In a caliper's parking brake this shaft turns a lever's torque into thrust through three rolling balls. Heights are from its face toward the balls.
- Balls: 8 mm, on a 9.5 mm radius, 120° apart. The opposite part's face is 2 mm away at rest; its three ramps rise 11.7 mm per turn.
- Swing 40°; the balls roll half of it. Thrust up to 19.5 kN.
- Needle bearing 15 x 28 mm, from 6 to 8 mm, then a 1 mm washer.
- Bush with 15 mm bore, from 9 to 17 mm; then an O-ring 15 x 2 in an 18.3 mm groove, against 16 MPa.
- Lever: 4 mm plate from 23.5 mm, 36.4 N m, under a 1.6 mm washer and a thin M8 nut. It must reach the same rest position whichever ramp each ball finds.
- Make 200,000 a year, proof against salt outside.

Each ball carries up to 6.5 kN on a small spot, so the shaft is 16MnCr5, case hardened, with ground ramps. It is cold headed first, because the 28 mm head on a 15 mm shank would waste much bar. Zinc protects it.

The head is 6 mm thick. Three ramps, 3 mm deep at rest, match the balls and the opposite lead. They run over 28°, while the balls need 20°. The shank is 14.96 mm, for a close running fit in the bush, and squeezes the O-ring by about 16%.

Twelve teeth carry the lever. Four to each ramp means that a third of a turn brings the same tooth position back. At their 11.5 mm root, 36.4 N m causes 122 MPa in torsion. They are 3.7 mm high, less than the lever's plate, so that the nut on the M8 stud clamps the lever and not the shaft.

The part in CadQuery (millimetres):

```python
"""Operating shaft."""

import cadquery as cq

CHAMBER_TOP = 143
SHAFT_D = 15
BALL_D = 8
BALL_R = 9.5
BALLS = 3
BALL_GAP = 2
SWING, LIFT, RAMP_ARC = 40, 1.3, 28
RAMP_LEAD = LIFT * 360 / SWING
NEEDLE_T, RACE_T = 2, 1  # AXK 1528 and AS 1528 behind the head
HEAD_D = 28
HEAD_T = 6
BALL_Z = CHAMBER_TOP - RACE_T - NEEDLE_T - HEAD_T - BALL_GAP / 2
SHAFT_Z = BALL_Z + BALL_GAP / 2
SHAFT_PLAY, STUD_D, STUD_L = 0.04, 8, 7.5  # M8 for the lever's nut
TEETH = 4 * BALLS
SERRATION_R = 7
FLUTE_D = 2.5
SHEET_T = 4
LEVER_Z = 157.5


def ramps():
    """The ball tracks in a face at z = 0, deep at the start and rising anticlockwise."""
    path = cq.Wire.makeHelix(
        RAMP_LEAD, RAMP_LEAD * RAMP_ARC / 360, BALL_R, center=cq.Vector(0, 0, BALL_GAP / 2)
    )
    start = cq.Plane(origin=path.positionAt(0), normal=path.tangentAt(0))
    track = cq.Workplane(start).circle(BALL_D / 2).sweep(path, isFrenet=True)
    for t, way in ((0, -1), (1, 1)):
        end = cq.Solid.makeSphere(BALL_D / 2, path.positionAt(t), path.tangentAt(t) * way, 0, 90, 360)
        track = track.union(cq.Workplane(obj=end))
    return [track.rotate((0, 0, 0), (0, 0, 1), k * 360 / BALLS) for k in range(BALLS)]


SHAFT_R, SHAFT_SEAT, SERRATION_H = (SHAFT_D - SHAFT_PLAY) / 2, LEVER_Z - SHAFT_Z, SHEET_T - 0.3
STUD_Z = SHAFT_SEAT + SERRATION_H
STUD_NECK = [(4.1, STUD_Z), (3.6, STUD_Z + 0.5), (3.6, STUD_Z + 1)]


def serration():
    flutes = (
        cq.Workplane("XY", origin=(0, 0, SHAFT_SEAT))
        .polarArray(SERRATION_R, 0, 360, TEETH)
        .circle(FLUTE_D / 2)
        .extrude(SERRATION_H)
    )
    return (
        cq.Workplane("XY", origin=(0, 0, SHAFT_SEAT))
        .circle(SERRATION_R)
        .extrude(SERRATION_H)
        .cut(flutes)
    )


stud, tip = STUD_D / 2, STUD_Z + STUD_L
shaft = (
    cq.Workplane("XZ")
    .moveTo(0, 0)
    .lineTo(HEAD_D / 2 - 0.3, 0)
    .tangentArcPoint((0.3, 0.3))
    .lineTo(HEAD_D / 2, HEAD_T - 0.3)
    .tangentArcPoint((-0.3, 0.3))
    .lineTo(SHAFT_R - 0.3 + 0.5, HEAD_T)
    .tangentArcPoint((-0.5, 0.5))
    .lineTo(SHAFT_R - 0.3, HEAD_T + 1.2)
    .lineTo(SHAFT_R, HEAD_T + 2)
    .lineTo(SHAFT_R, SHAFT_SEAT - 1.5)
    .lineTo(SHAFT_R - 0.4, SHAFT_SEAT)
    .lineTo(STUD_NECK[0][0], SHAFT_SEAT)
    .lineTo(*STUD_NECK[0])
    .lineTo(*STUD_NECK[1])
    .lineTo(*STUD_NECK[2])
    .lineTo(stud, STUD_Z + 1.5)
    .lineTo(stud, tip - 0.8)
    .lineTo(stud - 0.8, tip)
    .lineTo(0, tip)
    .close()
    .revolve(360, (0, 0, 0), (0, 1, 0))
    .union(serration())
)
for track in ramps():
    shaft = shaft.cut(track.rotate((0, 0, 0), (1, 0, 0), 180))

result = shaft
```
